This plate runs under a gantry's boom and carries a 300 kg welding arm, hanging.

Datum: the arm's axis; x along the boom, z up from the arm's foot.
- Above: four guide blocks at (−270, ±135) and (100, ±135), each with M10 threads 62 × 82 apart and 18 deep. Screws are M10 × 35.
- Below: the arm's foot, 420 square, with M20 bolts on a 330 square that reach 24 into the plate, and 8 mm dowels at (130, −192) and (−130, 192).
- A rack drive hangs at (−445, 65). Its pinion, 81 across, reaches up past the plate; its M10 screws are 110 (x) × 156 (y) apart.
- An M18 limit switch stands at (−560, −65).
- Welded on: two lugs below, at x = −280 and 240; five tabs below, round the drive, four of which take its push; and a 12 mm outrigger for the cable chain, on the edge at y = 225, flush with the underside.
- The arm tips the plate with up to 3 kN m; the drive pushes with up to 14 kN.
- Sheet guards hang at y = ±238, down to z = 20.6.
- 30 a year.

Four blocks on two rails bind if their seats aren't in one plane, so flatness comes first. Rolled plate can be a few millimetres out of flat, so I plasma-cut 35 mm S355 plate and mill both faces down to 30. The lugs, tabs and outrigger are welded on next, and the plate is pressed straight again; only then is its top ground flat to 29.6. At 850 × 450 it passes the guards with 13 mm on each side. The outrigger has to cross under one of them, so it's welded on flush with the underside, and 20.6 − 12 = 8.6 mm stays free above it.

Eight of the sixteen block screws lie under the arm's foot, so all heads are sunk 11 mm from below. That leaves 18.6 mm of plate under each head and 16.4 mm of screw in the block.

The arm's bolts go into M20 threads cut through the plate, so no nuts are needed above it. At 3 kN m each bolt on the pulled side takes 3 / (2 × 0.33) = 4.5 kN, plus 0.7 kN of the arm's weight. Two dowel holes fix the arm's position when it is changed.

The pinion passes through a 100 mm hole with 9.5 mm all round. The switch screws into an M18 × 1 thread, and the drive's four screws have M10 threads.

CAD program (FreeCAD, mm):

```python
"""Slide plate."""

import FreeCAD as App
import Part
from FreeCAD import Vector


def grid(dx, dy, x=0, y=0):
    return [(x + i * dx / 2, y + j * dy / 2) for i in ((-1, 1) if dx else (0,)) for j in ((-1, 1) if dy else (0,))]


CLEAR = {3: 3.4, 4: 4.5, 5: 5.5, 6: 6.6, 8: 9, 10: 11, 12: 13.5, 16: 17.5, 20: 22}
SKIM = 0.4  # ground off the slide plate
EDGE_BREAK = 0.3  # on the cut edges of sheet and plate that a hand meets
Y_GUIDE_HOLES = (62, 82)  # ISO 12090 size 35
MODULE = 3
PINION_TEETH = 25
PINION_R = MODULE * PINION_TEETH / 2
ADAPTER_HOLES = grid(110, 156)
PINION_WINDOW = 100
SWITCH_D = 18
Y_RAIL_Y = 135
Y_RACK_Y = 27.5
SLIDE_FROM, SLIDE_TO, SLIDE_HALF, SLIDE_T = -590, 260, 225, 30 - SKIM
Y_BLOCKS = grid(370, 2 * Y_RAIL_Y, x=-85)
Y_BLOCK_HOLES, Y_BLOCK_SINK = [spot for x, y in Y_BLOCKS for spot in grid(*Y_GUIDE_HOLES, x, y)], 11
Y_DRIVE_AT, Y_SWITCH_AT = (-445, Y_RACK_Y + PINION_R), (-560, -65)
BASE_BOLTS = grid(330, 330)
BASE_PINS, BASE_PIN = [(130, -192), (-130, 192)], 8


def holes(z, spots, d, depth):
    """Holes down from a face; threads are drawn at their major diameter."""
    return [Part.makeCylinder(d / 2, depth, Vector(x, y, z - depth)) for x, y in spots]


def make_slide_plate():
    slide = Part.makeBox(SLIDE_TO - SLIDE_FROM, 2 * SLIDE_HALF, SLIDE_T, Vector(SLIDE_FROM, -SLIDE_HALF, 0))
    slide = slide.makeFillet(10, [e for e in slide.Edges if abs(e.CenterOfMass.z - SLIDE_T / 2) < 1])

    # Breaks the edges of the outline, on both faces of the plate; round holes keep theirs.
    slide = slide.makeChamfer(EDGE_BREAK, [e for e in slide.Edges if abs(e.CenterOfMass.z - SLIDE_T / 2) > 1])

    slide = slide.cut(holes(SLIDE_T, Y_BLOCK_HOLES, CLEAR[10], SLIDE_T))
    slide = slide.cut(holes(Y_BLOCK_SINK, Y_BLOCK_HOLES, 17.5, Y_BLOCK_SINK))
    slide = slide.cut(holes(SLIDE_T, BASE_BOLTS, 20, SLIDE_T))
    slide = slide.cut(holes(SLIDE_T, BASE_PINS, BASE_PIN, SLIDE_T))
    adapter_spots = [(Y_DRIVE_AT[0] + x, Y_DRIVE_AT[1] + y) for x, y in ADAPTER_HOLES]
    slide = slide.cut(holes(SLIDE_T, adapter_spots, 10, SLIDE_T))
    slide = slide.cut(holes(SLIDE_T, [Y_DRIVE_AT], PINION_WINDOW, SLIDE_T))
    slide = slide.cut(holes(SLIDE_T, [Y_SWITCH_AT], SWITCH_D, SLIDE_T))
    return slide


result = make_slide_plate()
Part.show(result)
```
